- Covers the opening in a robot's right side through which a fitter reaches batteries and main fuses.
- Datum: centre of the opening.
- Opening: 630 mm wide, 240 mm high, in a flat 2 mm panel backed by a steel frame.
- The frame has eight M6 threads, at x ±330 and y ±35 and ±105.
- The deck's folded edge hangs down to 135 mm above the datum.
- Hose spray and knocks; no load otherwise. It need not be watertight.
- Opened a few times a year with hand tools.
- 30 a year.

A flat plate is all this needs: 2 mm DC01, cut by laser and painted. It measures 684 × 266 mm, so it laps the opening by 27 mm at the ends and 13 mm above and below, and passes 2 mm under the deck's edge.

That 13 mm is too narrow for a row of M6 heads, so all eight screws sit at the ends. They stand 15 mm from the opening and 12 mm from the plate's edge. The long edges rest on the panel without screws, which a cover that only sheds spray can accept.

Holes of 6.6 mm give the screws normal clearance. The corners have a 10 mm radius, since people handle the plate. It weighs under 3 kg, and one person can hold it while starting the screws.

The model, in OpenSCAD:

```openscad
// Battery cover.

$fn = 96;

clear_m6 = 6.6;  // clearance hole, ISO 273 medium series
panel_t = 2;
door_w = 684;
door_h = 266;
corner_r = 10;
battery_cover_screws = [for (x = [-330, 330], z = [-105, -35, 35, 105]) [x, z]];

module holes(d, points) {
    for (p = points)
        translate(p)
            circle(d = d);
}

linear_extrude(panel_t)
    difference() {
        offset(r = corner_r)
            square([door_w - 2 * corner_r, door_h - 2 * corner_r], center = true);
        holes(clear_m6, battery_cover_screws);
    }
```
